- Drives a servo's output gear, and is turned by a wheel fixed to it. 200,000 a year.
- Runs on a fixed-centre pin, 1.585 mm across. Distances run down the pin from the underside of its upper bush.
- Room on the pin: 0 to 5.65, where another gear begins.
- Its wheel lies at 0.15 to 1.65. The wheel's bore has 12 notches, 0.91 wide, with floors 6.27 across and lands 5.7 across.
- Output gear: 34 teeth, module 0.5, 20 degrees, shift -0.25, tip 17.7, at 11.5 centres, from 2.1 to 6.1. Reduction 34:12.
- A drum 10.1 across turns at 8.8 centres, from 2.1 down.
- At stall: 0.74 N m from the wheel, friction included, and 234 N at the teeth. Otherwise up to 177 rpm, greased.

At 234 N on a 3.5 overlap, module 0.5 teeth see 234 / (3.5 x 0.5 x 0.3) = 450 MPa, with 0.3 as form factor. That asks for a hard surface on a tough core, so the pinion is 16MnCr5, turned and reamed in one set-up, hobbed and case-hardened.

Twelve teeth would be undercut; a shift of +0.25 removes most of that. The full tip would then be 7.25; it is turned down to 7.1, which clears the drum by 0.2. The root is 5.0, with 1.7 of steel round the bore.

The same teeth run the full length. Over the first 1.55 they are turned down to 6.3 and pressed by 0.03 into the wheel's notches, so tooth flanks carry the torque. The shoulder seats the wheel. The end stands 0.05 beyond the wheel, so it is the pinion that runs against the bush.

The part in FreeCAD (millimetres):

```python
"""Third pinion. z = 0 is its spigot end, 0.1 below the upper bush, and z runs down the pin."""

import math

import FreeCAD as App
import Part
from FreeCAD import Vector

lead_in = 0.3
pressure_angle, backlash = 20, 0.02
module, count, shift, tip_d = 0.5, 12, 0.25, 7.1
root_d = module * (count - 2.5 + 2 * shift)
length = 5.5
spigot_d = 6.3  # the end that is turned down and pressed, teeth and all, into the wheel
spigot_h = 1.55
pin_bore = 1.6
bore_chamfer = 0.15


def polar(r, angle):
    return Vector(r * math.cos(angle), r * math.sin(angle), 0)


def half_tooth(r):
    """Half the angle that an involute tooth takes up at radius r."""
    alpha = math.radians(pressure_angle)
    pitch_r = module * count / 2
    thickness = module * (math.pi / 2 + 2 * shift * math.tan(alpha)) - backlash
    beta = math.acos(min(1, pitch_r * math.cos(alpha) / r))
    return thickness / (2 * pitch_r) + math.tan(alpha) - alpha - math.tan(beta) + beta


def spline(points):
    curve = Part.BSplineCurve()
    curve.interpolate(points)
    return curve.toShape()


def gear_outline(tip_d):
    """Involute teeth with rounded roots, one tooth on +x."""
    foot, tip, pitch = root_d / 2 + module / 4, tip_d / 2, 2 * math.pi / count
    radii = [foot + (tip - foot) * k / 5 for k in range(6)]
    edges = []
    for k in range(count):
        rise, fall = ([polar(r, k * pitch + side * half_tooth(r)) for r in radii] for side in (-1, 1))
        edges += [
            spline(rise),
            Part.Arc(rise[-1], polar(tip, k * pitch), fall[-1]).toShape(),
            spline(fall[::-1]),
            Part.Arc(fall[0], polar(root_d / 2, (k + 0.5) * pitch), polar(foot, (k + 1) * pitch - half_tooth(foot))).toShape(),
        ]
    return Part.Face(Part.Wire(edges))


def turned(points):
    """A round piece, from the (diameter, z) corners of half its section."""
    corners = [Vector(d / 2, 0, z) for d, z in points]
    section = Part.Face(Part.makePolygon(corners + corners[:1]))
    return section.revolve(Vector(0, 0, 0), Vector(0, 0, 1), 360)


# Corners of the pinion's outside, from its spigot end.
pinion_blank = [(spigot_d - lead_in, 0), (spigot_d, lead_in), (spigot_d, spigot_h), (tip_d, spigot_h), (tip_d, length)]

mouth, top = pin_bore + 2 * bore_chamfer, length
blank = turned([(pin_bore, bore_chamfer), (mouth, 0), *pinion_blank, (mouth, top), (pin_bore, top - bore_chamfer)])
# The seam of the round faces goes in a gap between teeth.
blank = blank.rotated(Vector(0, 0, 0), Vector(0, 0, 1), 180 / count)
gear = gear_outline(tip_d + 0.02).extrude(Vector(0, 0, length))

result = blank.common(gear)
Part.show(result)
```
